A laser distance gauge hangs in the loading area of a riveting machine, where hands and workpieces pass. A guard is wanted above it. Positions are from the middle of the gauge's top edge, seen from the front.

- The gauge is 76 mm wide and stands 25 mm out from a vertical aluminium mounting plate, 6.35 mm thick.
- Above the gauge, the plate offers a flat strip from 58 mm left to 47 mm right, and from 4 to 18 mm up. It may be drilled and tapped.
- Nothing may stand further out than the gauge's own front.
- The guard takes a knock or a leaning hand of 100 N from above.
- It travels with the gauge, up and down at 200 mm/s, so it should be light.
- Needed: 60 a year.

A plain bar is enough. It is sawn from 12 × 20 mm aluminium flat, 105 mm long, so it spans the whole strip and overhangs the gauge at both ends. It sits 6 to 18 mm above the gauge, and a knock doesn't reach the case.

The depth of 20 mm comes from the screws. Two M4 cap screws pass through from the front, and their 4 mm heads end at 24 mm, just behind the gauge's front. The front 5 mm of the gauge's top therefore stay uncovered.

With 100 N on the outer edge, the bar tries to tip about its lower edge, 6 mm below the screws: 100 × 20 / 6 = 333 N, shared by two M4 screws. The holes are 75 mm apart. The bar weighs about 66 g.

Hands pass the bar and lean on it, and plain sawn edges would be sharp. All edges except those against the plate and the rims of the screw holes, where the heads bear, therefore have a 1 mm chamfer.

The part in OpenSCAD (millimetres):

```openscad
/*
Gauge bar. Guards the gauge's top.

x = 0 is 54 mm left of the gauge's middle, y = 0 is 12 mm above its top edge,
and z = 0 is the mounting plate's face, with z pointing out to the front.
*/

$fn = 96;

CLEAR_4 = 4.5;
GAUGE_BAR_XS = [-4, 101];
GAUGE_BAR_SCREWS = [10, 85];
GAUGE_BAR_H = 12;
GAUGE_BAR_T = 20;
CHAMFER = 1;
eps = 0.01;

function both(size) = [-size / 2, size / 2];
function inset(span, by) = [span[0] + by, span[1] - by];

module block(xs, ys, zs) {
    translate([xs[0], ys[0], zs[0]])
        cube([xs[1] - xs[0], ys[1] - ys[0], zs[1] - zs[0]]);
}

// A block with its upright and top edges chamfered by c.
module chamfered_block(xs, ys, zs, c) {
    hull() {
        block(xs, inset(ys, c), [zs[0], zs[1] - c]);
        block(inset(xs, c), ys, [zs[0], zs[1] - c]);
        block(inset(xs, c), inset(ys, c), zs);
    }
}

difference() {
    // for the hands; not against the plate, nor round the holes
    chamfered_block(GAUGE_BAR_XS, both(GAUGE_BAR_H), [0, GAUGE_BAR_T], CHAMFER);

    for (x = GAUGE_BAR_SCREWS)
        translate([x, 0, -eps])
            cylinder(d = CLEAR_4, h = GAUGE_BAR_T + 2 * eps);
}
```
